Behind the head of a spray gun, a soft needle seal has to be squeezed, and squeezed again as it wears. Taking the head's rear face as datum, the seal's flat back lies 6 mm inside, in a hole tapped M8 × 0.75 to 7.5 mm deep. A 3 mm needle slides through the middle. The front of the trigger's web, notched 4 mm wide for the needle, rests 10 mm behind the face; it must keep some free play there so that the air valve can shut, yet not flap forward by more than 1 mm when new. The gun's bridge passes 9 mm above the needle, and a spanner comes in from the side. Thinners drip on the part, of which 30,000 are made a year.

Two jobs meet here: pressing the seal and stopping the trigger. The nut is turned from 10 mm hexagon brass bar, C360, and plated against thinners. Its corners reach 5.8 mm from the axis, clear of the bridge.

The flat end presses the seal, and a 3.4 mm hole leaves the needle 0.2 mm a side. The hexagon starts 2.5 mm behind the head, so it never lands before the seal is tight and there is thread left to take up wear. A relief of 6.8 mm diameter ends the thread cleanly.

Beyond the hexagon a 6 mm nose reaches to 9.2 mm. It is wider than the trigger's notch, so the web meets it after 0.8 mm of play. That play grows as the nut is screwed in, which is accepted because the trigger then only hangs a little looser.

The part in OpenSCAD (millimetres):

```openscad
// Packing nut.

$fn = 96;

PACK_X = 53;
M8 = [8, 0.75];
PACK_FLOOR = 9;
NEEDLE_HOLE = 3.4;
WEB_X = 63;
FREE_PLAY = 0.8;
PACK_L = 3;
NUT_OUT = [
    [6.8, PACK_L - PACK_FLOOR],
    [M8[0], -5.4],
    [M8[0], 2.5],
    [10, 2.5],
    [12, 3.1],
    [12, 6.9],
    [10, 7.5],
    [6, 7.5],
    [6, WEB_X - FREE_PLAY - PACK_X]
];
NUT_GROOVES = [[6.8, 1, 2.5]];  // diameter, start, end
NUT_AF = 10;

// Half the section of a round piece, closed along its axis.
module section(outline) {
    polygon([
        [0, outline[0][1]],
        for (p = outline) [p[0] / 2, p[1]],
        [0, outline[len(outline) - 1][1]]
    ]);
}

module piece() {
    rotate_extrude()
        difference() {
            section(NUT_OUT);

            // needle hole
            translate([-1, -20])
                square([NEEDLE_HOLE / 2 + 1, 40]);

            for (g = NUT_GROOVES)
                translate([g[0] / 2, g[1]])
                    square([20, g[2] - g[1]]);
        }
}

module hexagon() {
    cylinder(d = NUT_AF / cos(30), h = 120, center = true, $fn = 6);
}

intersection() {
    piece();
    hexagon();
}
```
